- Takes the torque of a vane motor from its shaft to the carrier below, which turns a beam.
- Shaft: a hexagon 49.85 mm across flats, with its corners turned to 56 mm. This part and the carrier go onto it together from below, where the fitter can't see the hexagon.
- Carrier: a flat floor of S355, 14 mm thick, with a 60 mm hole in the middle.
- Torque: 1,720 Nm at most, in both directions and with shocks.
- Room: inside a bearing bore of 160 mm. A part that stands still lies 20 mm above the carrier's floor.
- The joint to the carrier must have no play.
- Grease around it, no rain. 100 a year.

A hexagon passes torque through the edges of its flats. With 15.5 mm of full engagement, 1,720 Nm gives about 340 MPa there, if the pressure rises evenly from each flat's middle. That is too close to the yield of structural steel for a joint that reverses under shock, so the plate is 42CrMo4. It is turned and then broached to 50 mm across flats.

It is 110 mm in diameter and 18 mm thick, which leaves 2 mm under the still part above. The top of the hexagon opens into a cone 59 mm wide and 2.5 deep, wider than the hexagon's corners, so the shaft finds its way in blind.

Screws in clearance holes would slip and loosen. Two 10 mm dowels on an 88 mm circle take the torque, 19.5 kN each, in holes reamed through plate and carrier together. Four M10 screws only hold the plate down. Their heads are sunk 10.5 mm, to stay below the top face.

The model, in build123d:

```python
"""Drive plate. Heights are from the top of the beam; the plate lies on the carrier's floor, at z = 24."""

import math
from itertools import groupby
from typing import NamedTuple
from build123d import *

def sin(degrees):
    return math.sin(math.radians(degrees))


def cos(degrees):
    return math.cos(math.radians(degrees))


def tan(degrees):
    return math.tan(math.radians(degrees))


def polar(r, degrees):
    return r * cos(degrees), r * sin(degrees)


class Thread(NamedTuple):
    d: float
    pitch: float

    @property
    def core(self):
        return round((self.d - self.pitch) * 20) / 20


class Drilling(NamedTuple):
    kind: str  # plain, fit (H7, with a lead-in), flat (flat floor), sink (90 degrees) or tap
    at: tuple
    d: float
    depth: float
    way: tuple = (0, 0, -1)
    blind: bool = False
    pitch: float = 0
    lead: float = 90  # included angle of a fit's lead-in


MZ = (0, 0, -1)
LEAD_IN = 0.5
DRILL_POINT = 0.5 / tan(70)  # of the diameter
RUN_OUT = 2  # pitches of drilled hole under a blind thread


def circle_of(r, count, first=0):
    return [polar(r, first + k * 360 / count) for k in range(count)]


CARRIER_FLOOR = 24
HEX_AF = 50
HEX_LEAD = (29.5, 2.5)
DRIVE_Z, DRIVE_D, DRIVE_T, DRIVE_SINK = CARRIER_FLOOR, 110, 18, 10.5
DRIVE_SCREWS = [polar(44, a) for a in (30, 150, 210, 330)]
DRIVE_DOWEL_D = 10
DRIVE_DOWELS = circle_of(44, 2, 90)  # they carry the torque; their holes are reamed through drive plate and carrier screwed together
HANGING = (Align.CENTER, Align.CENTER, Align.MAX)


def contour(*points):
    """One side of a turned piece, (r, z) with z rising. (r, z, c) is a corner chamfered by c."""
    result = []
    for k, (r, z, *size) in enumerate(points):
        if not size:
            result.append((r, z))
            continue
        before = points[k - 1][:2] if k else (r + math.copysign(1, -size[0]), z)
        after = points[k + 1][:2] if k + 1 < len(points) else (r + math.copysign(1, -size[0]), z)
        for to in (before, after):
            share = abs(size[0]) / math.dist((r, z), to)
            result.append((r + (to[0] - r) * share, z + (to[1] - z) * share))
    return result


def turn(outside, inside=None):
    """Revolves the section between two contours into the piece being built. A bore's end chamfers are given negative."""
    inside = inside or [(0, outside[0][1]), (0, outside[-1][1])]
    with BuildSketch(Plane.XZ, mode=Mode.PRIVATE) as section:
        Polygon(*outside, *reversed(inside), align=None)
    revolve(section.sketch, Axis.Z)


def drill(drillings):
    """Cuts a table of holes into the piece being built."""
    for hole, pattern in groupby(drillings, lambda each: each._replace(at=None, way=None)):
        r = hole.d / 2
        with Locations(*[Plane(each.at, z_dir=-Vector(each.way)) for each in pattern]):
            if hole.kind == "sink":
                Cone(r - hole.depth, r, hole.depth, align=HANGING, mode=Mode.SUBTRACT)
                continue
            Cylinder(r, hole.depth, align=HANGING, mode=Mode.SUBTRACT)
            if hole.kind == "fit":
                Cone(r - LEAD_IN, r + LEAD_IN, 2 * LEAD_IN / tan(hole.lead / 2), align=HANGING, mode=Mode.SUBTRACT)
            if hole.kind == "plain" and hole.blind:
                with Locations((0, 0, -hole.depth)):
                    Cone(0, r, DRILL_POINT * hole.d, align=HANGING, mode=Mode.SUBTRACT)
            if hole.kind == "tap" and hole.blind:
                Cylinder(Thread(hole.d, hole.pitch).core / 2, hole.depth + RUN_OUT * hole.pitch, align=HANGING, mode=Mode.SUBTRACT)


DRIVE_BORE_R = HEX_AF / 2 - 0.25  # before broaching
DRIVE_PLATE = (contour((DRIVE_D / 2, DRIVE_Z, 1), (DRIVE_D / 2, DRIVE_Z + DRIVE_T, 1)),
               contour((DRIVE_BORE_R, DRIVE_Z), (DRIVE_BORE_R, DRIVE_Z + DRIVE_T - HEX_LEAD[1]), (HEX_LEAD[0], DRIVE_Z + DRIVE_T)))
DRIVE_PLATE_HOLES = [
    *[Drilling("flat", (x, y, DRIVE_Z + DRIVE_T), 18, DRIVE_SINK, MZ, True) for x, y in DRIVE_SCREWS],
    *[Drilling("plain", (x, y, DRIVE_Z + DRIVE_T), 11, DRIVE_T) for x, y in DRIVE_SCREWS],
    *[Drilling("fit", (x, y, DRIVE_Z + DRIVE_T), DRIVE_DOWEL_D, DRIVE_T) for x, y in DRIVE_DOWELS],
]

with BuildPart() as plate:
    turn(*DRIVE_PLATE)
    with BuildSketch(Plane.XY.offset(DRIVE_Z)):
        RegularPolygon(HEX_AF / 2, 6, major_radius=False)
    extrude(amount=DRIVE_T, mode=Mode.SUBTRACT)
    drill(DRIVE_PLATE_HOLES)

result = plate.part
```
